A geared motor tilts a carrier stage through a crank with a roller that moves in a fork. This is the crank. Distances in mm from the motor's mounting face, along its shaft.

The shaft is 8 across with a flat 1 deep, and the flat runs from 8 to its end at 20. The roller's axis is 16 from the shaft's. Its stud is M4 × 7, and its shoulder bears at 20. The fork's near face is at 21, and anything but the roller must end before it. Toward the motor, the heads of its four M3 screws, on a circle of 28 about the shaft, end at 11, and the crank swings over them.

The gearbox gives up to 3 N m in both directions, and the crank swings about 120°. Play here shows as play of the stage. It works in clean air without lubrication. Four to a machine makes 80 a year.

Torque reverses on a small flat, so the crank is 420 stainless steel, milled. At 3 N m half of the flat carries about 3000 / 1.8 = 1700 N on the 18 mm² that the set screw's hole leaves of it, or 95 MPa on average. Steel takes that without wearing loose.

It lies between 12 and 20 from the motor's face: 8 mm thick, all of it on the flat, with its upper face where the roller's shoulder bears. The stud gets its full 7 mm of thread.

The outline is two rounds joined by tangents, 18 across at the shaft and 12 at the roller. Across the shaft's bore the modulus is about 390 mm³, so 3 N m gives 8 MPa.

The D-shaped seat has 0.04 mm of play. Its flat faces away from the roller, where an M3 set screw comes in from the free end and takes the play out.

CAD program (CadQuery, mm):

```python
"""Tilt crank."""

import math
import cadquery as cq


def polar(radius, angle):
    return (radius * math.cos(math.radians(angle)), radius * math.sin(math.radians(angle)))


HUB_PLAY = 0.04  # of a broached hub on a D shaft
GEARED_FLAT = 1
CRANK_R = 16
CRANK_SHAFT = 8


def two_rounds(plane, first, second, apart):
    """The outline that a taut cord closes round two wheels."""
    lean = math.degrees(math.acos((first - second) / apart))
    u, v = polar(first, lean)
    du, dv = polar(second, lean)
    return (
        plane.moveTo(u, -v)
        .lineTo(apart + du, -dv)
        .threePointArc((apart + second, 0), (apart + du, dv))
        .lineTo(u, v)
        .threePointArc((-first, 0), (u, -v))
        .close()
    )


def d_socket(plane, d, deep):
    """A broached seat for a D shaft; the flat carries the torque."""
    r = (d + HUB_PLAY) / 2
    flat = r - deep
    half = math.sqrt(r * r - flat * flat)
    return plane.moveTo(-flat, -half).threePointArc((r, 0), (-flat, half)).close()


base = cq.Workplane("XY", origin=(0, 0, 12))

crank = (
    two_rounds(base, 9, 6, CRANK_R).extrude(8)
    .cut(d_socket(base, CRANK_SHAFT, GEARED_FLAT).extrude(8))
    .cut(base.center(CRANK_R, 0).circle(4 / 2).extrude(8))
    .cut(cq.Workplane("YZ", origin=(0, 0, 16)).circle(3 / 2).extrude(-9))
)

result = crank
```
